- Carries one end of a hardened steel pin or journal, ground to Ø1.99 mm, in the glass-filled nylon case of a small servo.
- Seat in the nylon: a blind hole Ø3.5 mm, 1.5 mm deep, with a lead-in.
- The shaft reaches 1.45 mm in from the open side, and its end has a 0.3 mm chamfer. In two of the three places the case half comes down over it unseen.
- A gear's steel hub, Ø3 or Ø4 mm, may rub on the open end.
- Load: up to 200 N from a pin that stands still, up to 70 N from a journal that turns at 860 rpm when unloaded.
- Greased at assembly, never again.
- 150,000 a year.

Nylon alone would wear under a 2 mm journal, so a metal sleeve spreads the load. Brass runs well against hardened steel and turns quickly at 150,000 a year. Turning, knurling and reaming are done in one holding, which keeps bore and outside concentric.

The bore is 2.00 mm, for 0.01 of nominal play. The knurled outside measures 3.54 mm and bites into the 3.5 mm seat. The shaft's chamfer and the bore's lead-in leave 0.85 mm of contact. At 200 N the pin presses with 200 / (2 × 0.85) = 118 MPa, but it doesn't turn there; the turning journal makes 41 MPa.

The bush is 1.7 mm long in a 1.5 mm seat. It stands 0.2 proud, so the gear's hub rubs on brass and not on the case. The outside has a 0.3 mm chamfer at the end pressed in, and the bore has one at the open end, where it finds the shaft.

The model, in FreeCAD:

```python
"""Pin bush."""

import FreeCAD as App
import Part
from FreeCAD import Vector

LEAD_IN = 0.3
BORE_D = 2
BUSH_D = 3.54
BUSH_L = 1.7
BREAK = 0.1  # outside edge at the open end


def pin_bore(length, d=BORE_D):
    """A reamed bore, with the lead-in at the upper end."""
    hole = Part.makeCylinder(d / 2, length - LEAD_IN)
    lead_in = Part.makeCone(d / 2, d / 2 + LEAD_IN, LEAD_IN, Vector(0, 0, length - LEAD_IN))
    return hole.fuse(lead_in)


bore = BORE_D

sleeve = Part.makeCylinder(BUSH_D / 2, BUSH_L)
sleeve = sleeve.makeChamfer(LEAD_IN, [e for e in sleeve.Edges if e.CenterOfMass.z < 1e-4])
sleeve = sleeve.makeChamfer(BREAK, [e for e in sleeve.Edges if e.CenterOfMass.z > BUSH_L - 1e-4])
sleeve = sleeve.cut(pin_bore(BUSH_L, bore))

result = sleeve
Part.show(result)
```
